- Closes the front of a server drive tray against radio noise while letting cooling air through, and earths it to the trays above and below.
- Datum: tray's middle (x), rear face of its steel front wall (y), mid-height (z).
- It sits between the wall's front face at y 0.8 and a plastic bezel whose back is at y 0.9.
- Four 2.5 mm bezel posts pass through at x ±31.3, z ±4.3.
- The wall's hexagonal vents are 2.8 across flats at 3.6 pitch, in rows of 16, 17, 16 and 15 from the bottom, cut off at z ±5.6.
- The bezel is recessed beyond z ±6.9, across x ±34, forward to y 10.9.
- An identical tray sits every 18 mm and slides past along y, rear end first.
- No gap between contacts over 6 mm. It must also touch the wall reliably.
- 200,000 a year.

Only 0.1 mm is free between wall and bezel, and the contacts must spring, so the whole shield is one piece of 0.1 mm hard 301 stainless. It is pierced in a progressive die and folded on a multi-slide.

- Above and below, the panel folds forward over the bezel and back into 16 fingers, 3 mm wide at 4.3 pitch. The gaps between them are 1.3 mm.
- The ridges stand 18.9 mm apart over the outside. At an 18 mm pitch, each of two facing fingers gives about 0.46 mm.
- The slope that meets the neighbour first is only 8°. A 2 mm bar joins the finger ends, so no single finger can hook.
- Vents are 3.1 mm across flats, 0.15 larger per side than the wall's, so a small misalignment does not close them.
- Slits free a 3 mm wide tab at each end. Set 5° toward the wall and pressed flat, it gives about 1.5 N of contact.

The model, in FreeCAD:

```python
"""Shield. A vented panel; above and below, a plate lies on the bezel and folds back into a row of fingers."""

import FreeCAD as App
import Part
from FreeCAD import Vector
from math import copysign, cos, radians, sin, sqrt, tan

SHEET = 0.8
VENT_PITCH, VENT_Z = 3.6, 5.6
VENT_ROWS = (16, 17, 16, 15)  # from the bottom up
SHIELD_VENT = 3.1
FOIL, FOIL_R = 0.1, 0.4
FINGERS, FINGER_PITCH, FINGER_W = 16, 4.3, 3
SHIELD_X = ((FINGERS - 1) * FINGER_PITCH + FINGER_W) / 2
PLATE_Z, HEM_Y, RIDGE_Y, BAR_Y, BAR_W = 6.9, 10.1, 4.3, -2.2, 2
RISE, FALL = 15, 8  # a finger's slopes, from the hem to the ridge and on to the bar
GAP_END_Y = 9.9  # the gaps end just short of the hem
TAB_X = 30.8
TAB_W = 3
TAB_SLIT = 0.5
HEM_APEX = HEM_Y + (FOIL_R + FOIL / 2) / tan(radians(RISE / 2))
RIDGE_Z = PLATE_Z + FOIL / 2 + (HEM_APEX - RIDGE_Y) * tan(radians(RISE))
SHIELD_HALF = [(SHEET + FOIL / 2, PLATE_Z + FOIL / 2), (HEM_APEX, PLATE_Z + FOIL / 2), (RIDGE_Y, RIDGE_Z),
               (BAR_Y, RIDGE_Z - (RIDGE_Y - BAR_Y) * tan(radians(FALL)))]
MID = RIDGE_Z + FOIL / 2  # half the height over the ridges
BEZEL_BACK = SHEET + FOIL
POST_X = 31.3
POST_Z = 4.3
POST_HOLE = 2.8
POSTS = [(x, z) for x in (-POST_X, POST_X) for z in (-POST_Z, POST_Z)]


def bent(path, thickness, radius):
    """The section of a bent strip, from its middle line and inside radius."""
    edges = []
    middle = [Vector(0, y, z) for y, z in path]
    half, bend = thickness / 2, radius + thickness / 2
    for run in (middle, middle[::-1]):  # up the left side, back down the other
        normals = [Vector(0, a.z - b.z, b.y - a.y).normalize() for a, b in zip(run, run[1:])]
        start = run[0] + normals[0] * half
        if edges:
            edges.append(Part.makeLine(end, start))
        else:
            first = start
        for corner, n1, n2 in zip(run[1:-1], normals, normals[1:]):
            turn = copysign(1, n1.cross(n2).x)
            inward = (n1 + n2) * turn
            centre = corner + inward * (bend / (1 + n1.dot(n2)))
            a, b, c = [centre - v * (bend - turn * half) for v in (n1 * turn, inward.normalize(), n2 * turn)]
            edges += [Part.makeLine(start, a), Part.Arc(a, b, c).toShape()]
            start = c
        end = run[-1] + normals[-1] * half
        edges.append(Part.makeLine(start, end))
    edges.append(Part.makeLine(end, first))
    return Part.Face(Part.Wire(edges))


def vent_corners(across_flats):
    """Corners (x, z) of each hexagonal vent, row by row; the outer rows are cut off square."""
    radius, rows = across_flats / sqrt(3), []
    for row, count in enumerate(VENT_ROWS):
        z = (row - (len(VENT_ROWS) - 1) / 2) * VENT_PITCH * sqrt(3) / 2
        cell = [(radius * sin(radians(a)), z + radius * cos(radians(a))) for a in range(360, 0, -60)]
        if abs(z) + radius > VENT_Z:
            cell = [(u, v if abs(v) < abs(z) else VENT_Z * z / abs(z)) for u, v in cell if abs(v) < VENT_Z]
        rows.append([[((k - (count - 1) / 2) * VENT_PITCH + u, v) for u, v in cell] for k in range(count)])
    return rows


def panel_holes(across_flats):
    """The vents and post holes that wall and shield share."""
    holes = []
    for row in vent_corners(across_flats):
        for cell in row:
            holes.append(Part.Face(Part.makePolygon([Vector(x, 0, z) for x, z in cell + cell[:1]])))
    for x, z in POSTS:
        holes.append(Part.Face(Part.Wire(Part.makeCircle(POST_HOLE / 2, Vector(x, 0, z), Vector(0, 1, 0)))))
    return holes


section = bent([(y, -z) for y, z in reversed(SHIELD_HALF)] + SHIELD_HALF, FOIL, FOIL_R)
shield = section.translated(Vector(-SHIELD_X, 0, 0)).extrude(Vector(2 * SHIELD_X, 0, 0))

cuts = [hole.extrude(Vector(0, BEZEL_BACK, 0)) for hole in panel_holes(SHIELD_VENT)]
for x in (-SHIELD_X, SHIELD_X):  # slits beside the earthing tabs
    for z in (-(TAB_W + TAB_SLIT) / 2, (TAB_W + TAB_SLIT) / 2):
        corner = Vector(x - (SHIELD_X - TAB_X), 0, z - TAB_SLIT / 2)
        cuts.append(Part.makeBox(2 * (SHIELD_X - TAB_X), BEZEL_BACK, TAB_SLIT, corner))
shield = shield.cut(cuts)

gaps = []
for z in (-MID, PLATE_Z + FOIL_R):  # gaps between the fingers
    for k in range(FINGERS - 1):
        x = (k - (FINGERS - 2) / 2) * FINGER_PITCH
        gaps.append(Part.makeBox(FINGER_PITCH - FINGER_W, GAP_END_Y - BAR_Y - BAR_W, MID - PLATE_Z - FOIL_R,
                                 Vector(x - (FINGER_PITCH - FINGER_W) / 2, BAR_Y + BAR_W, z)))
shield = shield.cut(gaps)

result = shield
Part.show(result)
```
